A portable pump unit needs something to lift it by that also folds out of the way. It turns on two studs, one on each side of the case, on a common axis. Each stud has a shoulder 7 mm in diameter and 2.2 mm long, starting 55.2 mm from the case's middle plane, and a 14 mm head outside it. The case is 110 mm wide, reaches 30 mm behind the stud axis, and its top is 31 mm above that axis, measured straight up from it. Seen from above, its corners are rounded to a radius of 22 mm; from 15.5 mm above the axis its sides slope inward, to a width of 97 mm at the top. The part must swing from the table behind the case to the panel on top, leave room for four fingers when upright, and bear 20 N in all. It is handled daily indoors; 20,000 are needed a year.

A soft strap folds flat and cannot scratch the panel, so I cut it from 2 mm silicone sheet, outline and both eyes in one stroke of a steel-rule die. It is 15 mm wide with round ends. The eyes are 6.2 mm, so they stretch 13% over the 7 mm shoulders and sit without rattling, and the 14 mm heads keep them on.

From each eye the strap runs 8 mm straight and then into a half circle of 55.4 mm inner radius. Its crest is 63.4 mm from the stud axis, which leaves about 32 mm over the case for the fingers.

At 20 N each leg carries 10 N. The weakest section, beside an eye, is (15 − 6.2) × 2 = 17.6 mm², so the stress is 0.6 MPa, well within what silicone bears.

CAD program (CadQuery, mm):

```python
"""Carrying strap. Origin between its studs; it arches toward +y."""

import cadquery as cq

CASE_W = 110
STUD_SHOULDER = 7
HANDLE_W = 15
HANDLE_T = 2
HANDLE_X = 55.4
HANDLE_LEG = 8
EYE_D = STUD_SHOULDER - 0.8

outer = HANDLE_X + HANDLE_T
strap = (
    cq.Workplane("XY")
    .moveTo(-outer, -HANDLE_W / 2)
    .lineTo(-outer, HANDLE_LEG)
    .threePointArc((0, HANDLE_LEG + outer), (outer, HANDLE_LEG))
    .lineTo(outer, -HANDLE_W / 2)
    .lineTo(HANDLE_X, -HANDLE_W / 2)
    .lineTo(HANDLE_X, HANDLE_LEG)
    .threePointArc((0, HANDLE_LEG + HANDLE_X), (-HANDLE_X, HANDLE_LEG))
    .lineTo(-HANDLE_X, -HANDLE_W / 2)
    .close()
    .extrude(HANDLE_W / 2, both=True)
)

# rounded leg ends
strap = strap.intersect(
    cq.Workplane("YZ")
    .center(CASE_W / 2, 0)
    .slot2D(CASE_W + HANDLE_W, HANDLE_W)
    .extrude(CASE_W, both=True)
)

# eyes for the studs
strap = strap.cut(cq.Workplane("YZ").circle(EYE_D / 2).extrude(CASE_W, both=True))

result = strap
```
